- Planet carrier between the two stages of a small reducer in a powered arm support. It takes torque from three planets and passes it to the next stage's sun gear.
- Datum: the gear axis, and the upper face of a thrust ring at z = 0, on which the carrier may rub.
- The planets turn on hardened rollers, 4 mm across and 8 mm long, at 15.75 mm radius and 120° apart.
- The planets' lower faces are at z = 4.0, with 0.5 mm shims under them.
- The sun gear comes from below. It ends in a hexagon, 8.03 mm across flats and 3.3 mm long.
- Peak torque is 8 N m, or 169 N on each roller, acting at z = 6.0. Speed is about 190 rpm, in both directions.
- It runs in grease. 400 a year.

Thrust ring and shims leave 3.5 mm, so the carrier is a plain disc, 3.3 mm thick, with 0.1 mm of play on either side.

The hexagon decides the material. If the pressure rises evenly towards the corners on half of each flat, 8 N m over 3.3 mm gives about 230 MPa. That is close to the yield of 6061 aluminium, so I use 42CrMo4.

The disc is turned to 40 mm, which leaves 2.25 mm of metal outside the rollers. The centre is bored and broached to 8.00 mm across flats, so the sun gear presses in with 0.03 mm of interference and has no backlash.

The roller holes are 3.97 mm and go right through. The rollers are pressed in from above against a flat anvil, flush with the underside, so nothing scrapes the thrust ring. Each roller bends by 169 N × 2.6 mm, or 70 MPa.

The part in OpenSCAD (millimetres):

```openscad
// Fast carrier. The thrust ring's upper face, z = 0 in the brief, is at z = 17.4 here.

$fn = 192;
eps = 0.01;

MODULE = 0.7;
SUN_TEETH = 18;
PLANET_TEETH = 27;
ORBIT = MODULE * (SUN_TEETH + PLANET_TEETH) / 2;
CARRIER_Z = [17.5, 20.8];
TANG_AF = 8;
PRESS = 0.03;

FAST_CARRIER = [
    [3.9, CARRIER_Z[0]],
    [19.7, CARRIER_Z[0]],
    [20, CARRIER_Z[0] + 0.3],
    [20, CARRIER_Z[1] - 0.3],
    [19.7, CARRIER_Z[1]],
    [3.9, CARRIER_Z[1]]
];
FAST_PIN_D = 4;

// Cuts a hole down from the origin, with a lead-in chamfer at its mouth.
module hole(d, depth, lead) {
    translate([0, 0, -depth])
        cylinder(d = d, h = depth);
    translate([0, 0, -lead])
        cylinder(r1 = d / 2, r2 = d / 2 + lead + eps, h = lead + eps);
}

module broach_hex(z0, z1) {
    translate([0, 0, z0 - eps])
        cylinder(r = TANG_AF / 2 / cos(30), h = z1 - z0 + 2 * eps, $fn = 6);
}

difference() {
    rotate_extrude()
        polygon(FAST_CARRIER);

    broach_hex(CARRIER_Z[0], CARRIER_Z[1]);

    // the pins are pressed down to the anvil, flush with the underside
    for (k = [0:2])
        rotate([0, 0, 120 * k])
            translate([ORBIT, 0, CARRIER_Z[1]])
                hole(FAST_PIN_D - PRESS, 5, lead = 0.3);
}
```
